The body is the frame of an enclosed linear axis, 110 mm wide and 780 mm long, held by clamps in a groove in each side (5 wide, 4 deep, centred 9 mm above the base); switches need a 3 mm slot mouth at 46 mm, and a load plate passes at 50 mm. From base and mid-width, it carries two 15 mm wide rails at ±32 on seats at 10.5 mm, each with 13 M4 screws at 60 mm pitch that enter 6.8 mm, and guides the outer edges (±41) of two 1 mm dust strips whose undersides run at 44.8; each end takes a block on M5 screws at ±47.5, heights 4.5 and 44.5, and 4 mm dowels at ±32, height 5. A carriage 98 mm wide runs inside with 50 kg and 2 kN thrust, its grease nipple stops 22 mm from one end at height 38.3, and 600 bodies are needed a year.

The section is constant and 600 bodies use about 470 m a year, so I extrude it in 6063-T6. The die gives the clamp grooves, switch slots and strip guides without machining. It leaves stock on the rail seats, which are milled in one holding with the ends so that both rails lie level.

- **Rails:** one bears against a 1.5 mm shoulder. The other stands 0.3 mm clear of its own, so that the carriage can set it parallel.
- **Walls:** 5 mm thick, which leaves the 98 mm carriage 1 mm each side.
- **Strip guides:** 1.6 mm high for a 1 mm strip, so it has 0.3 mm of play above and below.
- **Base:** relieved 0.3 mm over the middle 37 mm, so it rests on its outer parts.
- **Grease:** an 8 mm hole through one wall reaches the nipple. Left open it would let dust in past the strips, so each axis gets an 8 mm rubber push-in plug, taken out only for greasing. Its head, at most 10 mm wide and 1.2 mm thick, lies in a recess and so keeps within the 110 mm width. The recess leaves 3.8 mm of wall, and the plug is cut to that length under its head. At 5 mm it would reach 1.2 mm past the wall and foul the carriage, which runs 1 mm away.

Five shallow round notches also interrupt one switch slot.

The model, in CadQuery:

```python
"""Body."""

import cadquery as cq

LENGTH = 850
WIDTH = 110
HEAD_L = 35
BODY_L = LENGTH - 2 * HEAD_L
AXIS_H = 24.5
GAP = 0.5  # sideways room at the strip's outer edge
PITCH = {3: 0.5, 4: 0.7, 5: 0.8, 6: 1, 8: 1}  # by thread size; M8 is a fine thread
LEAD_IN = 0.5
THREAD_SINK = 0.2
RAIL_Y, SEAT_H = 32, 10.5
RAIL_W = 15
RAIL_T = 12.5
RAIL_PITCH = 60
RAIL_HOLES = 13
RAIL_BORE_DEPTH = 5.3
RAIL_X = [(k - (RAIL_HOLES - 1) / 2) * RAIL_PITCH for k in range(RAIL_HOLES)]
RAIL_SCREW_L = 14  # enters the body by 1.7 diameters
RAIL_TAP = RAIL_SCREW_L - (RAIL_T - RAIL_BORE_DEPTH) + 1.5 * PITCH[4]
BLOCK_T = 24
PLATE_H = SEAT_H + BLOCK_T
STRIP_W, STRIP_T = 18, 1
GUIDE_PLAY, GUIDE_LIP = 0.3, 1.4
ROLLER_D = 9
ROLLER_H = PLATE_H + GUIDE_PLAY + STRIP_T + ROLLER_D / 2
STRIP_H = ROLLER_H + ROLLER_D / 2  # underside of the outer run
GUIDE_LOW_H, GUIDE_HIGH_H = STRIP_H - GUIDE_PLAY, STRIP_H + STRIP_T + GUIDE_PLAY
LANE_OUT = RAIL_Y + STRIP_W / 2 + GAP
BODY_H = 49.5
RELIEF_W, RELIEF_DEPTH = 37, 0.3
GROOVE_H, GROOVE_W, GROOVE_DEPTH = 9, 5, 4
SLOT_H, SLOT_W = 46, 3
SLOT_ROOM_W, SLOT_LIP, SLOT_DEPTH = 4.4, 1.4, 3.5
SLOT_NOTCH_D, SLOT_NOTCH_DEPTH, SLOT_NOTCH_X = 5, 2, (-298, -200, -115, 93, 298)
GREASE_HOLE_D, GREASE_HOLE_X, GREASE_HOLE_H, GREASE_HOLE_DEPTH = 8, BODY_L / 2 - 22, 37, 7
GREASE_HEAD_D, GREASE_HEAD_T = 10.5, 1.2  # recess for the head of the plug, which is 3.8 long under it
WALL_Y, BULB_H, BULB_Y = 50, 41, 42.5
FLOOR_H, FLOOR_Y, SHOULDER_Y, SHOULDER_H = 5.5, 17, 21.7, 12
SEAT_Y, GUTTER_H, LEDGE_Y, LEDGE_H = 39, 9, 47.5, 14
RAIL_FLOAT = 0.3  # room for the second rail to follow the carriage
EDGE_R = 0.5
END_SCREW_Y = 47.5
END_SCREW_RISE = 20
END_SCREW_TAP = 12.5
DOWEL_D = 4
DOWEL_Y = 32
DOWEL_H = 5
DOWEL_DEPTH = 7
DOWEL_PRESS = 0.02
RIB_W, RIB_GAP = 14, 0.75
GAP_OUT = RAIL_Y + RIB_W / 2 + RIB_GAP
SIDES = (-1, 1)
END_SCREWS = [(s * END_SCREW_Y, AXIS_H + t * END_SCREW_RISE) for t in SIDES for s in SIDES]


def both_sides(half):
    """A symmetric outline from the corners (y, height, radius) of its right half."""
    return half + [(-y, h, r) for y, h, r in reversed(half)]


def outline(corners):
    """A sketch through corners (a, b, radius)."""
    points = [c[:2] for c in corners]
    sketch = cq.Sketch().polygon(points + points[:1])
    for radius in sorted({c[2] for c in corners} - {0}):
        spots = [cq.Vector(a, b) for a, b, r in corners if r == radius]
        sketch = (
            sketch.vertices()
            .filter(lambda v: any((v.Center() - p).Length < 1e-6 for p in spots))
            .fillet(radius)
            .reset()
        )
    return sketch


def core_depth(size, depth):
    """Full depth of the tap drill under a thread of that depth."""
    return depth + 1.5 * PITCH[size] + 0.01


def turned(*corners):
    """A hole's solid from the corners (radius, depth) of its wall, down from the origin."""
    points = [(0, 0)] + [(r, -depth) for r, depth in corners] + [(0, -corners[-1][1])]
    return cq.Workplane("XZ").polyline(points).close().revolve(360, (0, 0), (0, 1)).val()


def bore(d, depth, lead_in=0.0):
    """A flat-bottomed hole."""
    mouth = [(d / 2 + lead_in, 0), (d / 2, lead_in)] if lead_in else [(d / 2, 0)]
    return turned(*mouth, (d / 2, depth))


def tapped(size, depth):
    """A blind thread with its tap drill."""
    core_r = (size - PITCH[size]) / 2
    return turned(
        (size / 2 + THREAD_SINK, 0), (size / 2, THREAD_SINK), (size / 2, depth),
        (core_r, depth), (core_r, core_depth(size, depth)))


def holes(plane, points, hole):
    """The hole's solid at each point of the plane."""
    return cq.Workplane(plane).pushPoints(points).eachpoint(lambda loc: hole.moved(loc), True)


def body_section(stock=0.0):
    """Corners of the body's profile; the die leaves stock on the rail seats and their shoulders."""
    side, rail_in, r = WIDTH / 2, RAIL_Y - RAIL_W / 2, EDGE_R
    return both_sides([
        (RELIEF_W / 2, RELIEF_DEPTH, 0), (RELIEF_W / 2 + RELIEF_DEPTH, 0, 0), (side, 0, r),
        # groove for the mounting clamps
        (side, GROOVE_H - GROOVE_W / 2, r), (side - GROOVE_DEPTH, GROOVE_H - GROOVE_W / 2, r),
        (side - GROOVE_DEPTH, GROOVE_H + GROOVE_W / 2, r), (side, GROOVE_H + GROOVE_W / 2, r),
        # T-slot for sensor brackets
        (side, SLOT_H - SLOT_W / 2, 0.4), (side - SLOT_LIP, SLOT_H - SLOT_W / 2, 0.3), (side - SLOT_LIP, SLOT_H - SLOT_ROOM_W / 2, 0.3),
        (side - SLOT_DEPTH, SLOT_H - SLOT_ROOM_W / 2, 0.4), (side - SLOT_DEPTH, SLOT_H + SLOT_ROOM_W / 2, 0.4),
        (side - SLOT_LIP, SLOT_H + SLOT_ROOM_W / 2, 0.3), (side - SLOT_LIP, SLOT_H + SLOT_W / 2, 0.3), (side, SLOT_H + SLOT_W / 2, 0.4),
        (side, BODY_H, r), (GAP_OUT, BODY_H, r),
        # guide for the strip's edge
        (GAP_OUT, GUIDE_HIGH_H, 0.4), (LANE_OUT, GUIDE_HIGH_H, 0.4), (LANE_OUT, GUIDE_LOW_H, 0.4), (GAP_OUT, GUIDE_LOW_H, 0.4),
        (GAP_OUT, GUIDE_LOW_H - GUIDE_LIP, r), (BULB_Y, BULB_H, 1), (WALL_Y, BULB_H, r),
        # wall, rail seat and floor
        (WALL_Y, LEDGE_H, r), (LEDGE_Y, LEDGE_H, 1), (LEDGE_Y, GUTTER_H, 1), (SEAT_Y, GUTTER_H, r), (SEAT_Y, SEAT_H + stock, 0),
        (rail_in + stock, SEAT_H + stock, 0), (rail_in + stock, SHOULDER_H, 0), (SHOULDER_Y, SHOULDER_H, 1), (FLOOR_Y, FLOOR_H, 2)])


body = cq.Workplane("YZ").placeSketch(outline(body_section())).extrude(BODY_L / 2, both=True)

# the second rail stands clear of its shoulder
body = body.cut(
    cq.Workplane("XY", origin=(0, RAIL_Y - RAIL_W / 2, SEAT_H))
    .box(BODY_L, 2 * RAIL_FLOAT, RAIL_T, centered=(True, True, False))
)

seat = cq.Plane(origin=(0, 0, SEAT_H), xDir=(1, 0, 0), normal=(0, 0, 1))
body = body.cut(holes(seat, [(x, s * RAIL_Y) for x in RAIL_X for s in SIDES], tapped(4, RAIL_TAP)))

for s in SIDES:
    end = cq.Plane(origin=(s * BODY_L / 2, 0, 0), xDir=(0, s, 0), normal=(s, 0, 0))
    body = body.cut(holes(end, END_SCREWS, tapped(5, END_SCREW_TAP)))
    body = body.cut(
        holes(end, [(t * DOWEL_Y, DOWEL_H) for t in SIDES], bore(DOWEL_D - DOWEL_PRESS, DOWEL_DEPTH, LEAD_IN))
    )

wall = cq.Plane(origin=(0, WIDTH / 2, 0), xDir=(-1, 0, 0), normal=(0, 1, 0))
grease_hole = [(-GREASE_HOLE_X, GREASE_HOLE_H)]
body = body.cut(holes(wall, grease_hole, bore(GREASE_HOLE_D, GREASE_HOLE_DEPTH)))
body = body.cut(holes(wall, grease_hole, bore(GREASE_HEAD_D, GREASE_HEAD_T)))
body = body.cut(holes(wall, [(-x, SLOT_H) for x in SLOT_NOTCH_X], bore(SLOT_NOTCH_D, SLOT_NOTCH_DEPTH)))

result = body
```
